Two hands close a bench press by this part. Pulling 100 N each, they must give at least 21 N m, and with old grease up to 26 N m. A hard pull is 250 N a hand.

It sits on top of a vertical spindle. From the spindle's shoulder, z = 0, a 14 mm square rises 25 mm, its corners turned to 18 mm across. An M10 screw in the end, with a head 22 mm across flats, has to clamp the part down on the shoulder.

At the lowest position the frame's collar, 51.5 mm across, is 26 mm below the shoulder and the arch 33 mm below it. Fingers need 25 mm of room above both. Don't reach beyond the base, which is 336 mm deep. Users spin it quickly through a dozen turns, so it should run on by itself and feel smooth. 1,000 a year, indoors.

A heavy rim keeps spinning, so grey iron suits, sand cast and parted at mid-rim. Round and oval sections draw from the mould without added draft.

The rim is 302 mm outside and 25 mm thick, a full grip. The hands pull on a 277 mm circle and give 27.7 N m at 100 N each. The rim's underside lies level with the hub's, to within 0.5 mm, so the finger room is kept.

There are five spokes. With an odd number no two lie in line, so they tie the rim less stiffly as the casting cools. They are ovals, tapering from 24 x 13 to 16 x 9 mm. If one spoke took a hard-pulling hand alone it would see 250 x 114 / 666 = 43 MPa.

The hub is faced to 26 mm, 1 mm more than the square, so the screw clamps it on the shoulder. The hole is drilled 14.5 mm and broached to a 14.1 mm square, right through.

The model, in FreeCAD:

```python
"""Handwheel, from its middle plane: the spindle's shoulder is at z = -13 here."""

import FreeCAD as App
import Part
from FreeCAD import Vector

STOCK = 2.5
BLEND_R = 2
CHAMFER = 1
SQUARE = 14
WHEEL_D = 302
GRIP_D = 25
SPOKES = 5
HUB_D, HUB_TOP_D, HUB_FOOT_D, HUB_H = 48, 45, 36, 26
SPOKE_ROOT, SPOKE_TIP, SPOKE_R = (24, 13), (16, 9), 5  # ovals, wide and high
SQUARE_PLAY, PILOT_D = 0.1, 14.5

ORIGIN, Z_AXIS = Vector(0, 0, 0), Vector(0, 0, 1)


def oval(x, size):
    width, height = size
    ellipse = Part.Ellipse(
        Vector(x, width / 2, 0), Vector(x, 0, height / 2), Vector(x, 0, 0)
    )
    return Part.Wire(ellipse.toShape())


def handwheel_casting():
    ring, half = (WHEEL_D - GRIP_D) / 2, HUB_H / 2 + STOCK
    spoke = Part.makeLoft([oval(HUB_D / 4, SPOKE_ROOT), oval(ring, SPOKE_TIP)], True)

    # the seams of hub and rim lie midway between two spokes
    turn = App.Rotation(Z_AXIS, 180 / SPOKES)

    def at(r, z):
        return turn.multVec(Vector(r, 0, z))

    foot, top = at(HUB_FOOT_D / 2, -half), at(HUB_TOP_D / 2, half)
    side = Part.BSplineCurve()
    side.interpolate(
        Points=[foot, at(HUB_D / 2, 0), top],
        Tangents=[at(3, 4), at(0, 1), at(-1, 6)],
        TangentFlags=[True, True, True],
    )
    ends = Part.makePolygon([top, at(0, half), at(0, -half), foot])
    profile = Part.Face(Part.Wire([side.toShape()] + ends.Edges))
    hub = profile.revolve(ORIGIN, Z_AXIS, 360)
    rim = Part.makeTorus(ring, GRIP_D / 2).rotated(ORIGIN, Z_AXIS, 180 / SPOKES)
    spokes = [spoke.rotated(ORIGIN, Z_AXIS, i * 360 / SPOKES) for i in range(SPOKES)]
    wheel = hub.fuse([rim] + spokes)

    # spokes into the rim
    edges = [
        e
        for e in wheel.Edges
        if abs(e.CenterOfMass.Length - (ring - GRIP_D / 2)) < 2
    ]
    wheel = wheel.makeFillet(SPOKE_R, edges)
    # spokes into the hub
    edges = [
        e
        for e in wheel.Edges
        if HUB_FOOT_D / 2 < e.CenterOfMass.Length < HUB_D
        and e.BoundBox.ZLength < HUB_H
    ]
    return wheel.makeFillet(BLEND_R, edges)


wheel = handwheel_casting()
for z in (HUB_H / 2, -HUB_H / 2 - STOCK):
    wheel = wheel.cut(Part.makeCylinder(HUB_D / 2 + 1, STOCK, Vector(0, 0, z)))

top_face = max(wheel.Faces, key=lambda f: f.CenterOfMass.z)
wheel = wheel.makeChamfer(CHAMFER, top_face.Edges)

pilot = Part.makeCylinder(PILOT_D / 2, HUB_H, Vector(0, 0, -HUB_H / 2))
width = SQUARE + SQUARE_PLAY
square = Part.makeBox(width, width, HUB_H, Vector(-width / 2, -width / 2, -HUB_H / 2))

result = wheel.cut(pilot).cut(square)
Part.show(result)
```
